This housing of an 80 mm servo motor (20,000 a year, IP65, 40 °C air) holds the stator and front bearing against 7.17 N m. In mm from the mounting face (z rearward) and shaft axis (y up), it meets an 80 square seat with 70×3 register and four M6 screws on a 90 circle, tightened from behind; a 30×5 seal from z -3; a 46.09 steel sleeve, z 3–17, loaded with 500 N; a 75.08 stator, z 21–59, with 7.2 coil ends and a 2 mm pin at z 57; and a lid's 75.16 spigot, z 70.5–74.5, with O-ring and four M3 screws at (21.5, 35.5) and quarter turns. A 20.5×26 cable cap sits at y 42, z 63, x -4.5, with M2 screws on 16×21, a gasket bed 19×15.8 crossed by 10.8×24, 1.2 deep, an 8.5 wire hole at z 67 and M3 earth screw at x -11.

Heat has to reach the flange and the shape is intricate, so the housing is die cast in A380 and only its seats, faces and holes are machined.

The M6 screws decide the outside: a square with a groove 14 mm deep down each corner, which clears a 10 mm socket head by about 0.2 mm. The sides lean 0.6° for the die, so the wall over the stator thins from about 2.3 mm in front to 1.8 mm in the grooves behind.

The stator's bore is 75 mm, 0.08 mm tight, and the ring drops into the heated housing against a relieved shoulder. The sleeve sits in a boss of 52 mm, tied to the wall by six ribs. The boss stops at z 12.3, short of the coil ends at z 13.8.

Three pockets, 4 mm deep, take metal out of the thick front wall. A lead-in at the rear mouth guides the O-ring past the edge.

CAD program (CadQuery, mm):

```python
"""Housing."""

import math
import cadquery as cq

FLANGE, FLANGE_T, FLANGE_CORNER, FLANGE_BLEND = 80, 7, 8.5, 1
HOUSING_END = 74.5
GROOVE_DEPTH, GROOVE_R, EDGE_R = 14, 7.5, 2.5  # corner grooves, which pass M6 socket heads
MOUNT_CIRCLE, MOUNT_HOLE, MOUNT_SINK = 90, 6.5, 8  # 80 mm servo frame: 4 x M6 on PCD 90
PILOT_D, PILOT_H = 70, 3  # 80 mm servo frame: pilot 70, within h7
POCKETS, POCKET_IN, POCKET_OUT, POCKET_DEPTH, POCKET_RIB = 3, 22.5, 29, 4, 6  # in the pilot's face
STOCK = 0.5  # on cast faces that are machined
HOUSING_DRAFT = 0.6
CORE_DRAFT = 3
SCREW_NEAR = 21.5
SCREW_FAR = 35.5
STATOR_D = 75
STACK_FRONT = 21
STATOR_PIN_D = 2
STATOR_PIN_AT = 57
STATOR_PIN_TIP = 36.5
SLEEVE_D = 46
SLEEVE_FLOOR = 3
BOSS_END = 12.3
BOSS_D = 52
GRIP_END = BOSS_END - 1  # the boss grips the sleeve up to its lead-in
FRONT_WALL, FRONT_RIBS, RIB_T = 3.5, 6, 2.5
SEAL_D, SEAL_W, SEAL_HOLE = 30, 5, 26  # lip seal 20 x 30 x 5
SEAL_FLOOR = SEAL_W - PILOT_H
FRONT_SPIGOT_D = 75.2
FRONT_SPIGOT_END = 70.5
O_LEAD_IN, O_LEAD_IN_L = 0.5, 1.1
CAP_ALONG, CAP_ACROSS, CAP_SEAT = 63, -4.5, 42  # power cap
CAP_BASE, CAP_PITCH = (20.5, 26), (16, 21)
CAP_BED, CAP_HOLE, CAP_HOLE_AT = ((19, 15.8), (10.8, 24)), 8.5, 4  # gasket's bed and hole
BED_DEPTH = 1.2
BED_R = 2.5
PHASE_HOLE_DEPTH = 8  # under the power cap
EARTH_AT = (63, -11)
PITCH = {2: 0.4, 3: 0.5}
# tapped holes: diameter, depth of thread, depth drilled
SHIELD_TAP = (3, 8.5, 10.5)
POWER_CAP_TAP = (2, 3.4, 4)
EARTH_TAP = (3, 7.6, 9)


def polar(radius, angle):
    return radius * math.cos(math.radians(angle)), radius * math.sin(math.radians(angle))


def lean(height, angle):
    return height * math.tan(math.radians(angle))


def pinwheel(x, y):
    return [(x, y), (-y, x), (-x, -y), (y, -x)]


MOUNT_HOLES = pinwheel(*polar(MOUNT_CIRCLE / 2, 45))
SHIELD_SCREWS = pinwheel(SCREW_NEAR, SCREW_FAR)
CAP_SCREWS = [(CAP_ALONG + i * CAP_PITCH[0] / 2, CAP_ACROSS + j * CAP_PITCH[1] / 2) for j in (-1, 1) for i in (-1, 1)]


def polygon(points):
    return cq.Sketch().face(cq.Wire.makePolygon([cq.Vector(*p) for p in points], close=True))


def turned(points):
    """A round piece, from the (radius, z) corners of half its section; a third number rounds that corner."""
    section = polygon([p[:2] for p in points])
    for r, z, radius in [p for p in points if len(p) > 2]:
        section = section.reset().vertices(cq.selectors.NearestToPointSelector((r, z, 0))).fillet(radius)
    return cq.Workplane("XZ").placeSketch(section).revolve(360, (0, 0, 0), (0, 1, 0))


def rounded_rect(length, width, radius):
    return cq.Sketch().rect(length, width).vertices().fillet(radius)


def tapped_hole(d, thread, drilled):
    """A blind tapped hole that runs down from z = 0, with the drill's point."""
    core = (d - PITCH[d]) / 2
    return turned([
        (0, 0), (d / 2, 0), (d / 2, -thread), (core, -thread),
        (core, -drilled), (0, -drilled - lean(core, 20))]).val()


def body_outline():
    """The square body with a groove down each corner."""
    side, wall = FLANGE / 2, FLANGE / 2 - GROOVE_DEPTH
    quarters = zip(pinwheel(side, -wall), pinwheel(side, wall), pinwheel(wall, wall))
    return (
        polygon([p for quarter in quarters for p in quarter])
        .vertices("not (>X or <X or >Y or <Y)")
        .fillet(GROOVE_R)
        .reset()
        .vertices(">X or <X or >Y or <Y")
        .fillet(EDGE_R)
    )


BORE_R, SLEEVE_R, MOUTH_R = STATOR_D / 2, SLEEVE_D / 2, FRONT_SPIGOT_D / 2
OUTSIDE_R = FLANGE * 0.7  # beyond the flange's corners
CORE_MOUTH_R = BORE_R - 0.3
CORE_FLOOR_R = CORE_MOUTH_R - lean(HOUSING_END - FRONT_WALL, HOUSING_DRAFT)
MOUNTING_FACE = [(PILOT_D / 2 - 0.5, -PILOT_H), (PILOT_D / 2, -PILOT_H + 0.5), (PILOT_D / 2, 0), (OUTSIDE_R, 0)]
SEAL_SEAT = [(SEAL_D / 2 + 0.3, -PILOT_H), (SEAL_D / 2, -PILOT_H + 0.8), (SEAL_D / 2, SEAL_FLOOR), (SEAL_HOLE / 2 - 1, SEAL_FLOOR)]
SLEEVE_SEAT = [(SLEEVE_R + 0.5, BOSS_END), (SLEEVE_R, GRIP_END), (SLEEVE_R, SLEEVE_FLOOR), (SEAL_HOLE / 2, SLEEVE_FLOOR), (SEAL_HOLE / 2, SEAL_FLOOR - 1)]
STATOR_SEAT = [
    (MOUTH_R + O_LEAD_IN, HOUSING_END), (MOUTH_R, HOUSING_END - O_LEAD_IN_L), (MOUTH_R, FRONT_SPIGOT_END - 0.5), (BORE_R, FRONT_SPIGOT_END - 1.5),
    (BORE_R, STACK_FRONT + 1.8), (BORE_R + 0.3, STACK_FRONT + 0.8), (BORE_R + 0.3, STACK_FRONT), (CORE_FLOOR_R - 1, STACK_FRONT),
]  # with a relief at the shoulder


def pilot_pocket():
    """One of the pilot's pockets, centred on the x axis between two ribs."""
    (x_in, y_in), (x_out, y_out) = [
        polar(r, 180 / POCKETS - math.degrees(math.asin(POCKET_RIB / 2 / r))) for r in (POCKET_IN, POCKET_OUT)]
    outline = (
        cq.Sketch()
        .arc((x_out, -y_out), (POCKET_OUT, 0), (x_out, y_out))
        .segment((x_out, y_out), (x_in, y_in))
        .arc((x_in, y_in), (POCKET_IN, 0), (x_in, -y_in))
        .segment((x_in, -y_in), (x_out, -y_out))
        .assemble()
        .vertices()
        .fillet(1.2)
    )
    return (
        cq.Workplane("XY", origin=(0, 0, -PILOT_H))
        .placeSketch(outline)
        .extrude(POCKET_DEPTH, taper=2 * CORE_DRAFT)
        .faces(">Z")
        .edges()
        .fillet(0.6)
    )


def front_rib():
    """A drafted radial rib between the boss and the wall."""
    inner, outer, root, tip = SLEEVE_R + 1, BORE_R, FRONT_WALL - 1, BOSS_END - 2
    return (
        cq.Workplane("XY", origin=(0, 0, root))
        .moveTo((inner + outer) / 2, 0)
        .rect(outer - inner, RIB_T + lean(tip - root, CORE_DRAFT))
        .extrude(tip - root, taper=CORE_DRAFT)
    )


def housing_casting():
    front, rear = -STOCK, HOUSING_END + STOCK
    seat_r, seal_r, hole_r = SLEEVE_R - 0.3, SEAL_D / 2 - 0.3, SEAL_HOLE / 2 - 0.4
    flange = (
        cq.Workplane("XY", origin=(0, 0, front))
        .placeSketch(rounded_rect(FLANGE, FLANGE, FLANGE_CORNER))
        .extrude(FLANGE_T - front, taper=HOUSING_DRAFT)
        .faces(">Z")
        .edges()
        .fillet(FLANGE_BLEND)
    )
    pad_root = FLANGE / 2 - 1.5
    pad = (
        cq.Workplane("ZX", origin=(CAP_ACROSS, pad_root, CAP_ALONG))
        .placeSketch(rounded_rect(CAP_BASE[0] + 1, CAP_BASE[1] + 1, 3))
        .extrude(CAP_SEAT + 0.3 - pad_root, taper=2 * CORE_DRAFT)
    )
    casting = (
        cq.Workplane("XY", origin=(0, 0, front))
        .placeSketch(body_outline())
        .extrude(rear - front, taper=HOUSING_DRAFT)
        .union(flange)
        .union(turned([(0, -PILOT_H), (PILOT_D / 2 + 0.3, -PILOT_H), (PILOT_D / 2 + STOCK, front), (0, front)]))
        .union(pad)
    )
    pocket = pilot_pocket()
    for angle in range(30, 360, 360 // POCKETS):
        casting = casting.cut(pocket.rotate((0, 0, 0), (0, 0, 1), angle))
    # cored inside, round the boss of the front bearing
    casting = casting.cut(turned([
        (0, -PILOT_H), (seal_r, -PILOT_H), (seal_r - 0.4, SEAL_FLOOR - 0.4), (hole_r - 0.2, SEAL_FLOOR - 0.4), (hole_r, SLEEVE_FLOOR + 0.4),
        (seat_r - 0.6, SLEEVE_FLOOR + 0.4, 0.8), (seat_r, BOSS_END), (BOSS_D / 2, BOSS_END, 0.8), (BOSS_D / 2 + 0.6, FRONT_WALL, 1.5),
        (CORE_FLOOR_R, FRONT_WALL, 1.5), (CORE_MOUTH_R, rear), (0, rear)]))
    rib = front_rib()
    for angle in range(30, 360, 360 // FRONT_RIBS):
        casting = casting.union(rib.rotate((0, 0, 0), (0, 0, 1), angle))
    return casting


housing = housing_casting().cut(turned([*MOUNTING_FACE, (OUTSIDE_R, -PILOT_H)]))
for seat in (SEAL_SEAT, SLEEVE_SEAT, STATOR_SEAT):
    housing = housing.cut(turned([(0, seat[0][1]), *seat, (0, seat[-1][1])]))

rear_face = cq.Workplane("XY", origin=(0, 0, HOUSING_END))
housing = (
    housing.cut(rear_face.circle(OUTSIDE_R).extrude(2 * STOCK))
    .copyWorkplane(rear_face)
    .pushPoints(SHIELD_SCREWS)
    .cutEach(lambda loc: tapped_hole(*SHIELD_TAP).moved(loc), True)
    .copyWorkplane(cq.Workplane("YX"))
    .pushPoints(MOUNT_HOLES)
    .cskHole(MOUNT_HOLE, MOUNT_SINK, 90, depth=FLANGE_T + 1)
)

cap_face = cq.Workplane("ZX", origin=(0, CAP_SEAT, 0))
housing = (
    housing.cut(cap_face.moveTo(CAP_ALONG, CAP_ACROSS).rect(CAP_BASE[0] + 2, CAP_BASE[1] + 2).extrude(1))
    .copyWorkplane(cap_face)
    .pushPoints([(CAP_ALONG + CAP_HOLE_AT, CAP_ACROSS)])
    .hole(CAP_HOLE, PHASE_HOLE_DEPTH)  # for the phases
    .copyWorkplane(cap_face)
    .pushPoints(CAP_SCREWS)
    .cutEach(lambda loc: tapped_hole(*POWER_CAP_TAP).moved(loc), True)
    .copyWorkplane(cap_face)
    .pushPoints([(*EARTH_AT, -BED_DEPTH)])
    .cutEach(lambda loc: tapped_hole(*EARTH_TAP).moved(loc), True)
    .copyWorkplane(cap_face)
    .pushPoints([(STATOR_PIN_AT, 0)])
    .hole(STATOR_PIN_D, CAP_SEAT - STATOR_PIN_TIP)  # sealed by the cap's gasket
)
# the pocket in the pad that holds the cap's gasket, inside the cap's screws
for length, width in CAP_BED:
    housing = housing.cut(
        cq.Workplane("ZX", origin=(CAP_ACROSS, CAP_SEAT, CAP_ALONG))
        .placeSketch(rounded_rect(length, width, BED_R))
        .extrude(-BED_DEPTH)
    )

result = housing
```
